- Steadies the lower end of a vertical ball screw and carries the slide's lower end stop.
- Datum: the screw's axis, 16 mm in front of a flat machined bed. x runs across the bed.
- The screw's end carries a 688 bearing (8 x 16 x 5 mm, inner ring 10.6 mm outside), already fixed on it. The screw is located at its top and must be free to grow in length here.
- The stop is a spacer with an M4 stud, standing upright at x = -27, 12 mm further from the bed than the axis.
- The bed is 8 mm aluminium. It ends at x = 21, and a cover passes 33 mm in front of it.
- Load: about 700 N down on the stop if the slide runs onto it under full motor force.
- The block must return to its place after service. 300 a year.

One milled 6061 block, 53 x 32 x 12 mm, holds both bearing and stop.

The bearing seat is a 16 mm H7 bore, 6 mm deep for a 5 mm bearing, so the outer ring can slide 1 mm as the screw warms. A 13 mm hole continues through and clears the inner ring.

Two M4 screws pass through to the bed at x = ±14. Their counterbores leave just over 2 mm of wall to the bearing. Two 4 mm pins at x = -26 and 5 give the block its place back. The stop's M4 thread goes through the full 12 mm.

The foot is the tight point. 700 N at 28 mm from the bed is 19.6 N m, or 3.3 kN over half the 12 mm foot. The two screws share that pull. The stop stands outside them, but its load runs along the bed, so this adds only shear, which the pin at x = -26 takes. Even if the block twists and the nearer screw takes the whole 3.3 kN, that is about 370 MPa on the 8.78 mm² of an M4. Class 8.8 screws, with a proof stress of 580 MPa, will do. A test of the stop under full motor force is still to be made.

The part in build123d (millimetres):

```python
"""Screw support."""

from dataclasses import dataclass, replace
from build123d import *

Y = Vector(0, 1, 0)
Z = Vector(0, 0, 1)
ORIGIN = Vector(0, 0, 0)
ADD = Mode.ADD
CUT = Mode.SUBTRACT
CLEARANCE = {3: 3.4, 4: 4.5, 5: 5.5, 6: 6.6, 8: 9.0}
COUNTERBORE = {3: 6.2, 4: 7.8, 5: 9.5, 6: 11.0, 8: 14.5}
SUNK_HEAD = 2.24  # times the thread, ISO 10642
LEAD_IN = 0.4
SLIP = 0.01


@dataclass(frozen=True)
class Fixing:
    """A pattern of like screws. points: the mouths of the threads; way: where the shanks point; grip: from there back to the heads."""
    kind: str
    d: int
    length: int
    grip: float
    way: Vector
    points: list

    @property
    def name(self):
        return f"{self.kind} screw M{self.d}x{self.length}"

    @property
    def heads(self):
        return [Vector(p) - self.way * self.grip for p in self.points]

    def moved(self, place):
        return replace(self, way=heading(place, self.way), points=[spot(place, p) for p in self.points])


def locating_pins(way, points):
    """Dowels 4 x 10, pressed in along way so that 4 stand out."""
    return Fixing("Dowel", 4, 10, 4, way, points)


def spot(place, point):
    return (place * Location(Vector(point))).position


def heading(place, way):
    return spot(place, way) - place.position


def aim(point, way, x=None):
    return Location(Plane(origin=point, z_dir=way, x_dir=x))


def both(half, middle=0):
    return (middle - half, middle + half)


def grid(xs, ys, zs):
    xs, ys, zs = (v if isinstance(v, (list, tuple)) else [v] for v in (xs, ys, zs))
    return [(x, y, z) for x in xs for y in ys for z in zs]


GUIDE_H = 24
CARRIAGE_T = 8
BEARINGS = {"695": (5, 7.6, 13, 4), "688": (8, 10.6, 16, 5), "608": (8, 12.5, 22, 7), "6902": (15, 19.2, 28, 7)}  # bore, inner ring, outside, width
Z_FLOOR = 8
Z_DECK = (-Z_FLOOR - GUIDE_H - CARRIAGE_T, -Z_FLOOR - GUIDE_H)
SCREW_Y = -24
SUPPORT_FLOAT = 1
SUPPORT_T = 12
SCREW_UP = -Z_FLOOR - SCREW_Y
SUPPORT_FIX = Fixing("Cap", 4, 25, 18, Y, grid(both(14), SCREW_UP, -SUPPORT_T / 2))
SUPPORT_PINS = locating_pins(Y, grid((-26, 5), SCREW_UP, -SUPPORT_T / 2))
SUPPORT_BUFFER = (-27, sum(Z_DECK) / 2 - SCREW_Y, 0)


def outline(corners, plane=Plane.XY):
    """A sketch through corners (u, v) or (u, v, radius)."""
    if sum(a[0] * b[1] - b[0] * a[1] for a, b in zip(corners, [*corners[1:], corners[0]])) < 0:
        corners = corners[::-1]
    with BuildSketch(plane) as sketch:
        Polygon(*[c[:2] for c in corners], align=None)
        for u, v, radius in (c for c in corners if len(c) == 3 and c[2]):
            fillet(sketch.vertices().sort_by_distance((u, v, 0))[0], radius)
    return sketch.sketch


def pad(us, vs, radius=0, plane=Plane.XY):
    return outline([(us[0], vs[0], radius), (us[1], vs[0], radius), (us[1], vs[1], radius), (us[0], vs[1], radius)], plane)


def rounds(d, points, way, length, mode=ADD):
    with Locations(*[aim(p, way) for p in points]):
        Cylinder(d / 2, length, align=(Align.CENTER, Align.CENTER, Align.MIN), mode=mode)


def disc(d, z0, z1, mode=ADD):
    rounds(d, [(0, 0, z0)], Z, z1 - z0, mode)


def drill(d, points, way, depth):
    rounds(d, points, way, depth, CUT)


def countersink(mouth, d, points, way):
    with Locations(*[aim(p, way) for p in points]):
        Cone(mouth / 2, d / 2 - 0.1, (mouth - d) / 2 + 0.1, align=(Align.CENTER, Align.CENTER, Align.MIN), mode=CUT)


def seat(d, points, way, depth):
    """A fitting bore with its lead-in."""
    drill(d, points, way, depth)
    countersink(d + 2 * LEAD_IN, d, points, way)


def clear(fixing, sunk=0):
    """Clearance holes through the grip, with counterbores or countersinks for the heads."""
    drill(CLEARANCE[fixing.d], fixing.points, -fixing.way, fixing.grip)
    if fixing.kind == "Sunk":
        countersink(SUNK_HEAD * fixing.d, CLEARANCE[fixing.d], fixing.heads, fixing.way)
    elif sunk:
        drill(COUNTERBORE[fixing.d], fixing.heads, -fixing.way, sunk)


def slip_holes(pins, through=None):
    seat(pins.d + SLIP, pins.points, -pins.way, through or pins.grip + 1)


with BuildPart() as part:
    extrude(pad((SUPPORT_BUFFER[0] - 6, 20), both(SCREW_UP), 1), -SUPPORT_T)
    disc(13, -SUPPORT_T, 0, CUT)
    seat(BEARINGS["688"][2], [ORIGIN], -Z, BEARINGS["688"][3] + SUPPORT_FLOAT)
    clear(SUPPORT_FIX, sunk=2 * SCREW_UP)
    slip_holes(SUPPORT_PINS)
    drill(4, [SUPPORT_BUFFER], -Z, SUPPORT_T)

result = part.part
```
